At the back of a 208 V plug-in module, an insulating block carries the contacts that meet the cabinet's bars.

- Datum: x from the middle, z up from the module's underside, y rearward from the block's inner face.
- Contact places (x, z): earth (-2, 102), neutral (-6, 85.5), L3 (1, 69), L2 (1, 45), L1 (4, 21.5).
- Contacts: flat, 1.9 thick, upright. Tail 8 wide, shoulder 10 wide. Shoulders rest at y = 5.4, earth at 8.4. Let them float 0.3 sideways.
- Each tail has an M4 screw, 16.3 ahead of its shoulder, with a 9 mm washer and, except at neutral, a ring terminal that must not turn.
- Signal socket: window 31 x 6.5 at (0, 118); tie its lead nearby.
- Case groove: 54.6 wide; z = 11.2 to 124.1 at the middle, narrowing to 11.7 to 123.6 at the side walls, where it is 2.7 across; rear opening 48 x 110.
- Seating drags about 27 N on each contact.
- 30 A, 1,416 V test, flame-retardant; 20,000 a year.

Five contact places, the closest 16.5 apart, need a stiff insulator that keeps its shape beside warm metal: PBT-GF30 V0. It is moulded open-and-shut along the contacts, so every slot, sleeve and wall follows the draw.

The plate is 2.4 thick and 54.2 x 111.5, with a bevelled rear rim to enter the groove. Each sleeve adds 9 mm, so a contact is guided over 11.4. Its slot is 2.2 x 8.3, which gives the 0.3 float. The washer's edge lies 16.3 - 4.5 = 11.8 from the shoulder, so it retains the contact with 0.4 of end play.

Pedestals 3 high, and 6 for earth, set the shoulders. Outside, barriers 14 high stand between the contacts, the nearest of which are only 6.5 apart. Inside, paired walls 23 long separate the terminals; their 9.8 gap also stops a ring from turning. A small bar holds the tie for the signal lead.

The part in CadQuery (millimetres):

```python
"""Contact block. Sleeves for the forks and barriers between them; y = 0 is its inner face."""

import cadquery as cq

HALF = 29.5
WALL = 2.2
DRAFT = 1
RIB_DRAFT = 0.6
INNER = HALF - WALL
BLOCK_T = 2.4
BLOCK_Z = (11.9, 123.4)
PLACES = {"PE": (-2, 102, 6), "N": (-6, 85.5, 3), "L3": (1, 69, 3), "L2": (1, 45, 3), "L1": (4, 21.5, 3)}
SLEEVE = 9  # a pedestal and the collar behind it together
FORK_T = 1.9
TAIL_W = 8
FLOAT = 0.3
BARRIERS, BARRIER_H = [(109.5, 23), (93.7, 15), (78, 17), (56.5, 23), (32.5, 23), (14.8, 23)], 14  # z, half length
EARTH_RIB = [(-13.5, 109.5), (-9, 105.5), (-9, 97), (-5.5, 93.7)]
GUARD_W, GUARD_GAP, GUARD_L = 14, 9.8, 23  # inside, two walls at each terminal part it from the next and keep its ring from turning
BLOCK_SLOTS = [(-13.5, 102), (14, 85.5), (-13.5, 45)]
SOCKET_Z, SOCKET_BODY, SOCKET_PITCH = 118, (31, 6.5), 2.54
TIE_BAR = (-3 * SOCKET_PITCH, 113.3)


def at_y(y, x=0, z=0):
    """Sketches are (x, z), and its normal points to the front."""
    return cq.Workplane("XZ", origin=(x, y, z))


def rounded(width, height, radius):
    """A rectangle with round corners."""
    return cq.Sketch().rect(width, height).vertices().fillet(radius)


block = (
    at_y(0, z=sum(BLOCK_Z) / 2)
    .placeSketch(rounded(2 * (INNER - 0.2), BLOCK_Z[1] - BLOCK_Z[0], 1))
    .extrude(-BLOCK_T)
    .faces(">Y")
    .edges()
    .chamfer(1)  # lead-in
)

for x, z, high in PLACES.values():
    for y, length in ((BLOCK_T, -high), (0, SLEEVE - high)):
        sleeve = at_y(y, x, z).placeSketch(rounded(FORK_T + 4.4, TAIL_W + 4, 0.8)).extrude(length, taper=DRAFT)
        block = block.union(sleeve)

for z, half in BARRIERS:
    block = block.union(at_y(BLOCK_T, z=z).rect(2 * half, 1.8).extrude(-BARRIER_H, taper=RIB_DRAFT))

rib_points = [cq.Vector(x, BLOCK_T, z) for x, z in EARTH_RIB]
rib_path = cq.Wire.makePolygon(rib_points).fillet(2)
earth_rib = (
    cq.Workplane(cq.Plane(rib_points[0], (0, 1, 0), rib_points[1] - rib_points[0]))
    .center(2.5 / 2, 0)
    .rect(2.5, 1.4)
    .sweep(rib_path)
)
block = block.union(earth_rib)

guard_z = (GUARD_GAP + 1.7) / 2
guards = (
    at_y(0)
    .pushPoints([(x + 1.5, z + dz) for x, z, _ in PLACES.values() for dz in (-guard_z, guard_z)])
    .rect(GUARD_W, 1.7)
    .pushPoints([TIE_BAR])
    .rect(6, 1.8)
    .extrude(GUARD_L, taper=RIB_DRAFT)
)
block = block.union(guards)

openings = (
    at_y(0)
    .pushPoints([place[:2] for place in PLACES.values()])
    .rect(FORK_T + FLOAT, TAIL_W + FLOAT)
    .pushPoints(BLOCK_SLOTS)
    .rect(2, 5)
    .pushPoints([(0, SOCKET_Z)])
    .rect(*SOCKET_BODY)
    .extrude(BARRIER_H, both=True)
)

result = block.cut(openings)
```
